- One wall of a case in which a level ram runs between four flanged rollers. Two such walls face each other, 76 mm apart.
- Datum: the middle of the case.
- Ram: 100 mm high, with 0.6 mm of play in height.
- Rollers: 60 mm tread, 80 mm flanges, two above and two below the ram, 160 mm before and behind the datum.
- Roller pins: shoulder screws, 16 mm shoulder 80 mm long, M12 thread with a nut. The upper pair goes in from one side, the lower from the other.
- A jam loads a roller with 2.2 kN, shared by both walls.
- Posts, end plates and a lower cover stay on for good; the upper cover comes off.
- 40 a year, indoors.

The rollers set everything. Their axes lie (100 + 0.6 + 60)/2 = 80.3 mm above and below the middle. The flanges then reach 120.3 mm up and 200 mm along, so a wall of 250 x 420 mm clears them by 4.7 and 10 mm.

Laser-cut 3 mm sheet in 304 is enough. Half of 2.2 kN on a 16 mm shoulder is 23 MPa, and 31 MPa on the 12 mm thread. The laser also places the four holes relative to each other, so the case needs no machining after welding.

Two holes are 16.2 mm for shoulders and two 12.2 mm for threads. Each shoulder passes through one wall and stops against the inside of the other, where the nut clamps it. With one pair of holes of each size, the same blank turned over makes the opposite wall.

The model, in CadQuery:

```python
"""Ram case side. The shoulders of the rollers' screws lie in its large holes; the other side is turned over, and takes their threads.

The origin lies on the wall's inner face, 38 mm to the side of the case's middle; x runs along the ram, y up and z outward.
"""

import cadquery as cq

SIDES = (-1, 1)  # lower, upper
STRAP = 3
RAM_PLAY = 0.6
SPOOL_X = (-1210, -890)
SPOOL_D = 60
SPOOL_PIN = 16
RAM_H = 100
SPOOL_Z = (RAM_H + RAM_PLAY + SPOOL_D) / 2
CASE_X = sum(SPOOL_X) / 2
CASE_L = 420
CASE_H = 250

part = (
    cq.Workplane("XY")
    .box(CASE_L, CASE_H, STRAP, centered=(True, True, False))
    .edges("|Z")
    .fillet(1)
)

for s, d in zip(SIDES, (12, SPOOL_PIN)):
    part = (
        part.faces(">Z")
        .workplane(origin=(0, 0, 0))
        .pushPoints([(x - CASE_X, s * SPOOL_Z) for x in SPOOL_X])
        .hole(d + 0.2)
    )

result = part
```
